In a rotary water joint, a pressure seal sits below a ball bearing that must stay dry. I need the spacer between them, one per machine, two a year.

Heights are from the shoulder that it stands on. The housing's bore is 47 mm from there up, and the bearing's outer ring starts at 12 mm. A spigot above the bearing lets it rise 0.3 mm at most. Below the shoulder lies the seal, 42 mm outside and 7 mm wide, with its top 1 mm down, on a 30 mm shaft that turns at 14 rpm. Water at 6 bar pushes the seal upward with about 410 N, and the spacer has to hold it. Any leakage must get out through two opposite 5.5 mm holes in the housing, centred at 6 mm. The water is hot and alkaline.

The spacer must be a stop and a drain at once, so it is a perforated ring, turned in 304 to stand the leakage. It is 12 mm long and fills the space from shoulder to bearing. At 46.9 mm outside it slides into the 47 mm bore. Its 36 mm bore covers the seal's outer 3 mm and stays 3 mm clear of the turning shaft. The seal can rise 1.3 mm at most before it is stopped, and over 5 mm of its width then still sits tight in the housing.

Twelve radial holes of 6.5 mm, 30° apart, lie at mid-height, level with the housing's drains. The webs between them are 5.8 mm wide at the rim and could cover a 5.5 mm drain. The fitter therefore turns the ring until two holes line up, which takes 15° at most.

The metal left between the holes is about 285 mm², so 410 N loads it to only 1.4 MPa.

The part in OpenSCAD (millimetres):

```openscad
/*
Lantern ring. Holds the seal down, and lets its leakage out to the housing's drains (weep holes).

The ring stands on z = 0, the shoulder. LANTERN_Z, UPPER_BEARING and WEEP_Z count from the underside of the housing's flange.
*/

$fn = 96;
eps = 0.01;

SEAT_D = 47;
GALLERY_D = 36;
LANTERN_Z = 52;
UPPER_BEARING = 64;
WEEP_Z = (LANTERN_Z + UPPER_BEARING) / 2;
WEEP_D = 5.5;

height = UPPER_BEARING - LANTERN_Z;

module ring() {
    difference() {
        cylinder(d = SEAT_D - 0.1, h = height);
        translate([0, 0, -eps])
            cylinder(d = GALLERY_D, h = height + 2 * eps);
    }
}

module holes() {
    for (angle = [0 : 30 : 150])
        translate([0, 0, WEEP_Z - LANTERN_Z])
            rotate([0, 90, angle])
                cylinder(d = WEEP_D + 1, h = 60, center = true);
}

difference() {
    ring();
    holes();
}
```
